- Job: the cross wall of a picking robot's base that holds the driven end of its ball screw and ties the frame together.
- Datum: floor and the base's centreline.
- Below: two runners 60 wide, centred at ±150, tops at 12. Above: two 50 mm beams centred at ±120, undersides at 219. On them lie the ground pads for the rails, tops at 281. At the end of its travel the carriage passes over the wall, its underside at 311.
- Screw axis: height 265, on the centreline. Its bearing support has a 40 mm pilot and four M5 on a 50 circle, at 45°. The 20 mm screw is lowered in from above with that support on it.
- The servo's bracket, 60 square, is held by four M5 on a 70 circle, at 45°.
- A cover rests at height 135, with M5 screws at ±152. Skirting sheets lie against the sides at ±188.5, with M5 at height 70.
- Two cables pass, in M16 x 1.5 and M12 x 1.5 glands.
- Thrust 1,080 N at peak. The support must be adjustable to the rails.
- 200 a year.

Everything here lies in one plane, so I laser cut the wall from 9.53 mm S235 and weld it to runners and beams. That thickness also takes M5 threads in the edges, for cover and skirting.

A tongue rises between the beams to the screw. It is 150 mm wide at its root, where the thrust bends it: 1,080 N x 46 mm / 2,270 mm³ = 22 MPa. A 22 mm slot, open at the top, lets the 20 mm screw drop in.

The seat is 41 mm for a 40 mm pilot. The support therefore floats on its screws until the carriage has been run up to it, and the welded frame needs no line boring. Its threads and the servo bracket's are drilled from a jig after welding, as the heat would move them.

Both glands screw straight into the plate. Three 8 mm holes take cable ties, and there is a 120 x 90 window lower down.

The model, in build123d:

```python
"""Motor bulkhead."""

from dataclasses import dataclass
from math import radians, sin, tan
from build123d import *

BASE_W = 400
PLINTH_H = 135
PLINTH_INSET = 10
PLINTH_SCREW_Z = 70
SHEET_T = 1.52
SILL_SCREW_Y = 152
DECK_Z = 330
DECK_T = 19
RUNNER_T = 12
BULKHEAD_T = 9.53
MIDDLE_X = -55
MOTOR_X = 435
TONGUE_W = 150
BEAM_W = 50
PAD_T = 12
RAIL_Y = 120
GUIDE_H = 30
SCREW_Z = 265
SCREW_R = 10
SERVO_BOLT_R = 35
SUPPORT_D = 40
SUPPORT_BOLT_R = 25
CHAIN_Y = 58
CHAIN_H = 22
CHAIN_R = 100
CHAIN_DROP = 25
CABLE_LANE = 3.5
CHAIN_TOP = DECK_Z - DECK_T - CHAIN_DROP
TROUGH_Z = CHAIN_TOP - CHAIN_H - 2 * CHAIN_R
RAIL_Z = DECK_Z - DECK_T - GUIDE_H
BEAM_Z = RAIL_Z - PAD_T - BEAM_W
THREAD_PITCH = {2.5: 0.45, 3: 0.5, 4: 0.7, 5: 0.8, 6: 1, 8: 1.25, 10: 1.5}
DOWN = (Align.CENTER, Align.CENTER, Align.MAX)
FLIP = Rot(180, 0, 0)


def outline(*corners):
    """A face through corners (u, v). A third number breaks the corner: a chamfer, or, if negative, a radius."""
    with BuildSketch() as sketch:
        with BuildLine():
            points, cuts = [Vector(*c[:2]) for c in corners], []
            for k, corner in enumerate(corners):
                here, size = points[k], corner[2] if len(corner) > 2 else 0
                back, on = (points[k - 1] - here).normalized(), (points[(k + 1) % len(points)] - here).normalized()
                half = radians(back.get_angle(on)) / 2
                leg = size if size >= 0 else -size / tan(half)
                cuts.append((here + back * leg, here + on * leg))
                if size > 0:
                    Line(*cuts[-1])
                elif size < 0:
                    ThreePointArc(cuts[-1][0], here + (back + on).normalized() * (size - size / sin(half)), cuts[-1][1])
            for (_, a), (b, _) in zip(cuts, cuts[1:] + cuts[:1]):
                if (b - a).length > 1e-6:
                    Line(a, b)
        make_face()
    face = sketch.face()
    return face if face.normal_at().Z > 0 else -face


def polar(r, angles, z=0, down=False):
    """Places on a circle, with z out of the face that they lie in."""
    return [Rot(0, 0, a) * Pos(r, 0, z) * (FLIP if down else Pos()) for a in angles]


def evenly(count, first=None):
    return [(180 / count if first is None else first) + 360 * k / count for k in range(count)]


def either(half, middle=0):
    return (middle - half, middle + half)


def facing(point, out, x=None):
    return Plane(origin=point, x_dir=x, z_dir=out).location


@dataclass
class Holes:
    """Like holes. Each goes in along -z of its place; a tapped hole's depth is that of its full thread."""
    places: list
    d: float
    depth: float
    kind: str = "drill"
    through: bool = False
    sink: tuple = None
    pitch: float = None

    @property
    def core_d(self):
        return round(self.d - self.pitch + 0.001, 2 if self.d < 3 else 1)

    @property
    def core_depth(self):
        return self.depth + 2 * self.pitch * (not self.through)


def tapped(places, d, depth, through=False, pitch=None):
    return Holes(places, d, depth, "tap", through, pitch=pitch or THREAD_PITCH[d])


def drill(*groups):
    """Cuts holes into the piece that is being built."""
    for holes in groups:
        with Locations(*holes.places):
            Cylinder(holes.d / 2, holes.depth, align=DOWN, mode=Mode.SUBTRACT)
            if holes.kind == "tap" and not holes.through:
                Cylinder(holes.core_d / 2, holes.core_depth, align=DOWN, mode=Mode.SUBTRACT)
            if holes.sink:
                Cylinder(holes.sink[0] / 2, holes.sink[1], align=DOWN, mode=Mode.SUBTRACT)


def thread_depth(d, engaged):
    return round(engaged + 1.6 * THREAD_PITCH[d], 1)


PLINTH_HALF = BASE_W / 2 - PLINTH_INSET
TIE_HOLES = [Pos(-115, 190), Pos(115, 190), Pos(0, 205)]  # for cable ties
GLANDS = {"arm": (MIDDLE_X, 20, CHAIN_Y + CABLE_LANE, TROUGH_Z + CHAIN_H / 2), "air": (MIDDLE_X, 12, CHAIN_Y + CABLE_LANE - 25, TROUGH_Z + CHAIN_H / 2), "switch": (MIDDLE_X, 12, 125, 165),
          "servo": (MOTOR_X, 16, -25, 180), "encoder": (MOTOR_X, 12, 25, 180)}


def bulkhead_outline(seat_d=0):
    """Seen along the base: (y, height). With a seat it has a tongue, slotted so that the ball screw drops in; the support's pilot has room all round."""
    wide, narrow, top = PLINTH_HALF - SHEET_T, RAIL_Y + BEAM_W / 2, SCREW_Z + 36
    half = [(wide, RUNNER_T), (wide, PLINTH_H), (narrow, PLINTH_H), (narrow, BEAM_Z)] + ([(TONGUE_W / 2, BEAM_Z), (TONGUE_W / 2 - 30, top)] if seat_d else [])
    with BuildSketch() as sketch:
        add(outline(*half, *((-y, z) for y, z in half[::-1])))
        with Locations((-55, 90)):
            RectangleRounded(120, 90, 20, mode=Mode.SUBTRACT)
        with Locations(*TIE_HOLES):
            Circle(4, mode=Mode.SUBTRACT)
        if seat_d:
            with Locations((0, SCREW_Z)):
                Circle(seat_d / 2 + 0.5, mode=Mode.SUBTRACT)
                Rectangle(2 * SCREW_R + 2, SCREW_Z, align=(Align.CENTER, Align.MIN), mode=Mode.SUBTRACT)
    return sketch.face()


def bulkhead_edge_holes():
    """For the cover's sill, and for the plinth."""
    return [tapped([facing((y, PLINTH_H, BULKHEAD_T / 2), (0, 1, 0)) for y in either(SILL_SCREW_Y)], 5, thread_depth(5, 7)),
            tapped([facing((way * (PLINTH_HALF - SHEET_T), PLINTH_SCREW_Z, BULKHEAD_T / 2), (way, 0, 0)) for way in (-1, 1)], 5, thread_depth(5, 8.5))]


def bulkhead_gland_holes(x):
    return [tapped([Pos(y, z, BULKHEAD_T)], d, BULKHEAD_T, through=True, pitch=1.5) for at, d, y, z in GLANDS.values() if at == x]


def bulkhead_face_holes(motor):
    """Drilled from a jig that stands on the ground rail pads. Each support floats on its screws, and is tightened with the carriage run up to it."""
    centre = Pos(0, SCREW_Z, BULKHEAD_T)
    return [tapped([centre * p for p in polar(r, evenly(4))], 5, BULKHEAD_T, through=True) for r in (SUPPORT_BOLT_R, SERVO_BOLT_R)[:1 + motor]]


x = MOTOR_X
seat_d = SUPPORT_D

with BuildPart() as piece:
    extrude(bulkhead_outline(seat_d), amount=BULKHEAD_T)
    drill(*bulkhead_edge_holes(), *bulkhead_gland_holes(x), *(bulkhead_face_holes(x == MOTOR_X) if seat_d else []))

result = piece.part
```
